This link joins shoulder and elbow of a hydraulic arm on an underwater vehicle. Datum: the shoulder's axis; z runs along the link.

- Shoulder pivot at z = 0, elbow pivot at z = 620. The block at each is 69.6 mm wide over its bushes.
- Two cylinders lie in the link, with base pins at z = 280 and 340, each working the pivot 280 mm away. Their eyes are 69 mm wide and 44 mm across, their tubes 60 mm. The rods' cranks are 58 mm long, so the cylinders swing forward out of the link.
- Hose ports are on the cylinders' sides, 80 mm from the base pins.
- The arm's hose loom runs along the -x cheek in two M6 clips, at z = 220 and 400. The +x cheek carries a zinc anode on an M6 screw at z = 220. All three sit 38 mm behind the line of the pins.
- All four pins are 19.96 mm. Each head is held by an M5 screw 17 mm from the pin's axis.
- A stalled cylinder pushes 41.2 kN. The swing joint can twist the link with 2,390 N m.
- Sea water. 12 a year.

Torsion decides the form. Two plates with spacers would rack under 2,390 N m, so I mill one channel from solid 6061-T6 with a back 35 mm thick. Taken as a bar 94 × 35 mm, the back sees about 80 MPa in shear, against 139 at yield, and twists some 2.6° at a stall. Toward the pivots it thins to 26 mm; a stall test must confirm those ends. The front stays open for the cylinders.

The gap is 70 mm, which leaves 0.2 mm a side at the pivot blocks. Cheeks of 12 mm carry half a cylinder's push each: 20,600 / (20 × 12) = 86 MPa in the pin holes. At the pivots the swing's twist loads them more: 2,390 N m over the 82 mm between the cheeks' middles is 29,100 N, or 121 MPa. Even added straight to the push that makes 207, under the 240 at yield. The back stops 55 mm short of each pivot, so that the blocks can turn.

Windows 52 × 36 mm in both cheeks, at z = 200 and 420, let the hoses reach their ports. Triangular pockets 3 mm deep lighten the cheeks near the ends.

The model, in CadQuery:

```python
"""Upper arm. A channel, milled from the solid; the shoulder's and the elbow's cylinder lie in it and swing out of its open front."""

import cadquery as cq

CHEEK = 12
GAP = 70
PIN = 20
KEEPER = 17
RAM = dict(bore=50, rod=25, tube=60, eye=44, wide=69, narrow=30, pin=PIN, base=280, crank=58, piston=30, end=32, pin_length=65, groove=24.5)
BOOM_CLIP_Y = -38
BOOM_CLIPS = (220, 400)
UPPER_ARM = 620
ARM_BACK, ARM_BACK_END = (-68, -33), 55  # the upper arm's solid back, which carries the swing's torque, and its distance from each pivot
HOSE_WINDOW, HOSE_PORT = (-10, 26, 26), 80  # in its cheeks: y0, y1, half length; and from a cylinder's base to its ports
TRUSS, TRUSS_RIB, TRUSS_DEPTH = (-42, 30, 78, 46), 8, 3  # pockets in its cheeks: y0, y1, first apex, pitch
SIDES = (-1, 1)


def side(x):
    """Sketches in y and z."""
    return cq.Workplane("YZ", origin=(x, 0, 0))


UPPER_ARM_PINS = (0, RAM["base"], UPPER_ARM - RAM["base"], UPPER_ARM)


def truss_pocket(k):
    """The corners of the k-th triangle from a pivot."""
    y0, y1, first, pitch = TRUSS
    base, apex = (y0, y1) if k % 2 else (y1, y0)
    z, half = first + k * pitch, pitch - TRUSS_RIB
    return [(base, z - half), (apex, z), (base, z + half)]


half, (back, floor), (y0, y1, reach) = GAP / 2 + CHEEK, ARM_BACK, HOSE_WINDOW

arm = (
    side(-half)
    .polyline([(-40, -42), (42, -42), (42, UPPER_ARM + 42), (-40, UPPER_ARM + 42), (back, UPPER_ARM - 100), (back, 100)])
    .close()
    .extrude(2 * half)
    .edges("|X and (not >Y) and (not <Y)").fillet(36)
    .edges("|X and >Y").fillet(40)
    .edges("|X and <Y").fillet(60)
)
channel = cq.Workplane("XY", origin=(0, floor, -50)).box(GAP, 80, UPPER_ARM + 100, centered=(True, False, False))
arm = arm.cut(channel)

# the pockets at the lower pivot, repeated in mirror image at the upper one
notch = (
    cq.Workplane("XY", origin=(0, back, -50))
    .box(GAP, floor - back, ARM_BACK_END + 50, centered=(True, False, False))
    .edges("|Y and >Z").fillet(18)
)
window = (
    cq.Workplane("XY", origin=(0, (y0 + y1) / 2, RAM["base"] - HOSE_PORT))
    .box(2 * half, y1 - y0, 2 * reach)
    .edges("|X").fillet(14)
)
pockets = [notch, window]
for s in SIDES:
    for k in range(2):
        pockets.append(
            side(s * half)
            .polyline(truss_pocket(k))
            .close()
            .extrude(-s * TRUSS_DEPTH)
            .edges("|X").fillet(7)
        )
for pocket in pockets:
    arm = arm.cut(pocket).cut(pocket.mirror("XY", (0, 0, UPPER_ARM / 2)))

pins = side(-half).pushPoints([(0, z) for z in UPPER_ARM_PINS]).circle((PIN + 0.1) / 2).extrude(2 * half)
keepers = side(half).pushPoints([(KEEPER, z) for z in UPPER_ARM_PINS]).circle(5 / 2).extrude(-CHEEK)
arm = arm.cut(pins).cut(keepers)
for s in SIDES:
    clips = BOOM_CLIPS[:1 if s > 0 else 2]
    arm = arm.cut(side(s * half).pushPoints([(BOOM_CLIP_Y, z) for z in clips]).circle(6 / 2).extrude(-s * 13))

result = arm
```
